Between a cargo bed and a basket that rises beside it stands a guard panel of 1.5 mm sheet, 544 mm wide. It starts level with the top of the bed's end-wall rail, rises 230 mm above it, and stands 80 mm behind the rail's rear face; the rail is 30 mm deep. A moving shroud passes only 4 mm behind the panel. This part braces the panel from the rail and roofs over the gap between them, against fruit and leaves. A crate may be shoved against the panel with 300 N, halfway up. It stands in the weather, and 300 are needed a year.

The panel must not be pushed into the shroud, so the brace has to be stiff front to back. One folded sheet does that and the roof together: an upside-down U in 1.5 mm DC01, laser-cut and bent twice.

It is 110 mm deep, which reaches from the panel across the whole 30 mm of the rail. The legs are 230 mm high, so the top lies level with the panel's upper edge. They work edge-on: 300 N at 115 mm is 35 N m on two 30 mm seats of 1.5 mm sheet, about 77 MPa.

The width is 420 mm, which supports the panel in two lines well inside its edges and leaves 62 mm each side for the welding torch. It is stitch-welded to panel and rail, then powder-coated with the bed.

The hood alone does not close the gap. 62 mm at each end has no roof, and the side toward the bed is open, so fruit would get in. So would a hand, and the shroud's lower edge can shear fingers against the panel's lower edge as it rises past. So the hood has a floor: a flat strip of the same sheet, 540 x 81 mm, welded under its legs behind the rail. It lies flush with the rail's top, and closes the gap from below over its whole length, but for 2 mm at each end, where rain drains. The legs still stand on the rail itself with their front 30 mm.

Hood and strip come down onto the rail from above, before the panel, which then stands on the strip's rear edge. The strip is welded to the rail's rear face and to the panel's lower edge.

The part in CadQuery (millimetres):

```python
"""Hood with its floor strip, drawn upside down: x runs across, y down from the roof's top face, z toward the bed from the middle of the roof's depth."""

import cadquery as cq

FRAME = (30, 60, 1.5)
WALL_TOP = 920
MAST_PANEL_Y, HOOD_W, HOOD_TOP, THIN_T = -80, 420, 1150, 1.5
HOOD_FLOOR = (540, 81)  # closes the gap between rail and panel, and reaches 1 under the panel


def bend_radius(thickness):
    return thickness if thickness < 3 else 1.25 * thickness


def folded_section(width, height, t, length):
    """Sheet folded to a U, its back on the x axis."""
    r = bend_radius(t)
    inside = (
        cq.Workplane("XY")
        .box(width - 2 * t, height, length, centered=(True, False, True))
        .edges("|Z and <Y")
        .fillet(r)
        .translate((0, t, 0))
    )
    return (
        cq.Workplane("XY")
        .box(width, height, length, centered=(True, False, True))
        .edges("|Z and <Y")
        .fillet(r + t)
        .cut(inside)
    )


def make_hood():
    floor = (
        cq.Workplane("XY")
        .box(HOOD_FLOOR[0], THIN_T, HOOD_FLOOR[1], centered=(True, False, False))
        # the top edge of the rail's rear face
        .translate((0, HOOD_TOP - WALL_TOP, -(FRAME[0] + MAST_PANEL_Y) / 2 - HOOD_FLOOR[1]))
    )
    return folded_section(HOOD_W, HOOD_TOP - WALL_TOP, THIN_T, FRAME[0] - MAST_PANEL_Y).union(floor)


result = make_hood()
```
